- Couples a toothed brake disc to a motor shaft, and lets it slip when the disc is stopped dead.
- Datum: a fixed plate behind the motor, z = 0.
- Shaft: 25 mm from a 30 mm shoulder at z = 5.7, on which the hub stands, to its end at z = 12.3, with a flat and, 120° from it, an open slot for a 3 mm radial pin at z = 10.5.
- Disc: 46 mm bore, at z = 6.5 to 8.5.
- Below it a wave spring, 54 x 46 mm, giving 250 N at 0.8 mm height, backed by a ring with three M2.5 screws on a 41.6 mm circle.
- Slip torque between 1.2 and 3.6 N m; friction 0.175.
- Magnetic ring, 56 x 40 x 1.5 mm, upper face at z = 16.7.
- Bearing 20 x 27 x 4 for a tube inside the shaft, upper face at z = 16.7.
- 2,525 rpm; 900 a year.

The slip torque decides the outside. A 50 mm flange over the disc's 46 mm bore leaves a rubbing ring 2 mm wide at a mean radius of 24 mm: 0.175 x 250 N x 2 faces x 24 mm = 2.1 N m, inside the band asked for.

Below the flange a 45.8 mm spigot centres the disc with 0.1 mm of play a side. It is 2.8 mm long, the disc's 2 plus the spring's 0.8. The backing ring is screwed hard against it, so the spring's height needs no adjusting.

C45 is turned. A reamed 2.99 mm cross hole grips the drive pin, and an M3 set screw on the shaft's flat stops the hub from creeping along.

The top does two more jobs. A 39.96 mm pilot centres the magnetic ring, which rests at z = 15.2. Inside it a 26.99 mm seat holds the tube's bearing, whose face stands 0.3 mm above the hub.

The part in build123d (millimetres):

```python
"""Large brake hub."""

import math
from dataclasses import dataclass
from functools import cache
from typing import NamedTuple
from build123d import *

@dataclass(frozen=True)
class Joint:
    """A joint module. Its axis is z, with the output toward -z and the cap toward +z; the side port points along +x at z = 0."""

    name: str
    r: float  # housing and port
    out: float  # to the face that the output is bolted to
    port: float  # to the port's face
    top: float  # to the top of the cap
    rim_z: float  # slanted rim under the cap, on the axis
    rim_angle: float
    bead: float  # height of the cap's bead
    cap_edge: float
    screw: int  # thread, count and circle of the screw rings
    count: int
    port_circle: float
    pilot: float
    dowel: float
    ring_rim: float
    ring_t: float
    ledge: float  # heights over the port's face: of the hub's seat, and of the radial screws
    cone_z: float
    grip: float  # flange under the head of a port screw
    port_screw: int  # screw lengths
    gear_screw: int
    cone_screw: tuple  # thread and length of the coupling's radial screws
    hub_t: float
    hub_boss: float
    hub_dowel: tuple  # diameter, length, circle
    gear_d: float  # hat-type strain wave unit with crossed roller bearing
    gear_len: float
    race_len: float
    gear_circle: float
    spline_d: float
    out_circle: float
    out_count: int
    cam_d: float
    cam_len: float
    nose: float  # the shaft under the wave generator, and under the brake hub
    tail: float
    circlip: tuple  # DIN 471: groove, thickness, collar
    bearing: tuple  # bore, outside, width
    tube_bearing: tuple
    seal: tuple
    lip: float
    stator_d: float
    stator_len: float
    coil_head: float
    rotor_d: float
    slots: int
    poles: int
    rotor_bore: float
    tube: tuple  # outside, bore
    encoder_ring: tuple
    nonius: tuple  # pole pairs and pole width of the master track
    channel: float  # wire channel from the port to the boards
    plate_t: float
    plate_turn: float
    brake_hub: float
    slip_d: float  # outside of the slip spring and its preload ring
    star_d: float  # the star's ring, under its teeth
    solenoid_r: float
    teeth: int
    brake_angle: float
    encoder_angle: float
    posts: int
    post_r: float
    encoder_post_turn: float
    board_flat: float

    z_front = property(lambda j: -j.out + j.ring_t + JOINT_GAP)
    z_radial = property(lambda j: -j.out + j.cone_z)
    z_spline = property(lambda j: -j.out + j.hub_t)
    z_cam = property(lambda j: j.z_spline + 2)
    z_groove = property(lambda j: j.z_cam - j.circlip[1] - 0.1)
    z_collar = property(lambda j: j.z_groove - j.circlip[2])
    z_seal = property(lambda j: j.z_collar - 0.5 - j.seal[2])
    z_mouth = property(lambda j: -j.out + j.ledge - j.hub_boss)
    z_wall = property(lambda j: j.z_spline + j.gear_len)
    z_bearing = property(lambda j: j.z_wall + j.lip)
    z_floor = property(lambda j: j.z_bearing + j.bearing[2])
    z_stack = property(lambda j: j.z_floor + j.lip + j.coil_head)
    stack = property(lambda j: j.stator_len - 2 * j.coil_head)
    z_seat = property(lambda j: j.z_floor + j.lip + j.stator_len + 2)
    z_rear_bearing = property(lambda j: j.z_seat + 0.5)
    z_plate = property(lambda j: j.z_seat + j.plate_t)
    z_encoder = property(lambda j: j.z_plate + LONG_POST)
    z_drive = property(lambda j: j.z_plate + DRIVE_POST)
    top_post = property(lambda j: LONG_POST if j.posts == 4 else SHORT_POST)
    z_boss = property(lambda j: j.z_drive + BOARD_T + j.top_post)
    shaft_bore = property(lambda j: j.tube[0] + 1)
    room_r = property(lambda j: j.gear_d / 2)
    channel_x = property(lambda j: j.stator_d / 2 + 3.5)
    channel_z = property(lambda j: (-j.channel / 2 - 2, j.pilot / 2 - 3))
    slip_ring = property(lambda j: (j.slip_d, j.brake_hub - 4))
    pin_r = property(lambda j: j.solenoid_r - PIN_THROW)
    bus_x = property(lambda j: j.room_r - 7.5)
    rim = property(lambda j: Pos(0, 0, j.rim_z) * Rot(0, -j.rim_angle, 0))
    port_face = property(lambda j: Pos(j.port, 0, 0) * Rot(0, 90, 0))


LARGE = Joint("Large", r=59, out=74, port=66.5, top=82, rim_z=41.5, rim_angle=17, bead=6, cap_edge=6, screw=4, count=12, port_circle=104,
              pilot=94, dowel=3, ring_rim=2.4, ring_t=13.5, ledge=3, cone_z=7.5, grip=8.5, port_screw=16, gear_screw=30, cone_screw=(6, 12), hub_t=11.5, hub_boss=8.5, hub_dowel=(6, 10, 56),
              gear_d=110, gear_len=34, race_len=22, gear_circle=102, spline_d=85, out_circle=77, out_count=16, cam_d=61, cam_len=14, nose=28, tail=25, circlip=(26.6, 1.5, 2.1),
              bearing=(30, 42, 7), tube_bearing=(20, 27, 4), seal=(25, 32, 4), lip=2, stator_d=85, stator_len=36, coil_head=5, rotor_d=54, slots=18, poles=16, rotor_bore=33,
              tube=(20, 18), encoder_ring=(56, 40), nonius=(64, 1.28), channel=24, plate_t=6, plate_turn=25, brake_hub=50, slip_d=54, star_d=54, solenoid_r=36, teeth=8,
              brake_angle=90, encoder_angle=-90, posts=4, post_r=48, encoder_post_turn=12, board_flat=42)
PITCH = {1.6: 0.35, 2.5: 0.45, 3: 0.5, 4: 0.7, 5: 0.8, 6: 1, 8: 1.25, 10: 1.5}
FIT = 0.04
PRESS = 0.01
JOINT_GAP = 0.5
DRIVE_PIN_ANGLE = 120
BOARD_T = 1.6
DRIVE_POST = 30
LONG_POST = 18
SHORT_POST = 10
SENSOR_H = 0.9
AIR_GAP = 0.4
SCALE_T = 1.5
STAR_Z = 6.5
STAR_T = 2
PRELOAD_Z = 5.7
SET_SCREW_Z = 10.5
MOTOR_FACE = LONG_POST - SENSOR_H - AIR_GAP
HUB_TOP = MOTOR_FACE - SCALE_T
PIN_THROW = 2
FLIP = Rot(180, 0, 0)


class Holes(NamedTuple):
    """Like holes. Each place lies in a hole's mouth, with z out of the metal. Kinds: drill, tap, ream, flat (a counterbore)."""

    kind: str
    d: float
    depth: float
    places: list
    sink: float = 0
    pitch: float = 0

    lead = property(lambda h: h.pitch or PITCH[h.d])
    core = property(lambda h: round(h.d - h.lead + 0.001, 1))
    core_depth = property(lambda h: h.depth + 1.6 * h.lead)


def circle_of(d, count, start=0.0, on=Location()):
    """Places on a bolt circle."""
    return [on * Rot(0, 0, start + k * 360 / count) * Pos(d / 2, 0, 0) for k in range(count)]


def radial(r, z, count, start=0.0, on=Location()):
    """Places round a cylinder, facing outward."""
    return [place * Pos(0, 0, z) * Rot(0, 90, 0) for place in circle_of(2 * r, count, start, on)]


def corners(points):
    """An outline of (r, z) corners; a third number chamfers that corner."""
    out = []
    for before, point, after in zip([points[-1], *points], points, [*points[1:], points[0]]):
        if len(point) == 2:
            out.append(point)
            continue
        for other in (before, after):
            share = point[2] / math.dist(point[:2], other[:2])
            out.append((point[0] + (other[0] - point[0]) * share, point[1] + (other[1] - point[1]) * share))
    return out


def outline(points, plane=Plane.XZ):
    return Face(Wire.make_polygon([plane.from_local_coords(p) for p in corners(points)]))


def turned(points, mode=Mode.ADD):
    revolve(outline(points), Axis.Z, mode=mode)


def drill(all_holes):
    for h in all_holes:
        r = h.d / 2
        mouth = [(h.sink / 2 + 0.2, 0.2), (r, r - h.sink / 2)] if h.sink else [(r, 0.3)]
        floor = [(h.core / 2, -h.depth), (h.core / 2, -h.core_depth), (0, -h.core_depth)] if h.kind == "tap" else [(0, -h.depth)]
        with Locations(*h.places):
            add(Solid.revolve(outline([(0, 0.2), *mouth, (r, -h.depth), *floor]), 360, Axis.Z), mode=Mode.SUBTRACT)


def brake_screws(j, z):
    return [place * FLIP for place in circle_of(j.brake_hub - 8.4, 3, 60, Pos(0, 0, z))]


def drive_pin(j, r):
    return radial(r, SET_SCREW_Z, 1, DRIVE_PIN_ANGLE)


def brake_hub_profile(j):
    r, spigot, pilot = j.brake_hub / 2, j.brake_hub / 2 - 2.1, (j.encoder_ring[1] - FIT) / 2
    seat, z_seat, z_top = (j.tube_bearing[1] - PRESS) / 2, MOTOR_FACE - j.tube_bearing[2], MOTOR_FACE - 0.3
    return [(j.tail / 2, PRELOAD_Z, 0.2), (spigot, PRELOAD_Z, 0.3), (spigot, STAR_Z + STAR_T), (r, STAR_Z + STAR_T), (r, HUB_TOP, 0.3),
            (pilot, HUB_TOP), (pilot, z_top, 0.3), (seat, z_top, 0.3), (seat, z_seat), (j.tail / 2, z_seat)]


def brake_hub_holes(j):
    wall = (j.brake_hub - j.tail) / 2
    return [Holes("tap", 2.5, 4.5, brake_screws(j, PRELOAD_Z)), Holes("tap", 3, wall + 1.5, radial(j.brake_hub / 2, SET_SCREW_Z, 1)),
            Holes("ream", j.dowel - PRESS, wall + 1, drive_pin(j, j.brake_hub / 2))]


@cache
def make_brake_hub(j):
    """Here z = 0 is the fixed plate behind the motor. A pin in the shaft's slot drives the hub, and a wave spring presses the phosphated toothed disc on its flange.
    The disc slips at 2.1 N m: over the 1.2 N m that hold the loaded arm, under the gear's momentary 3.6 N m"""
    with BuildPart() as part:
        turned(brake_hub_profile(j))
        drill(brake_hub_holes(j))
    return part.part


result = make_brake_hub(LARGE)
```
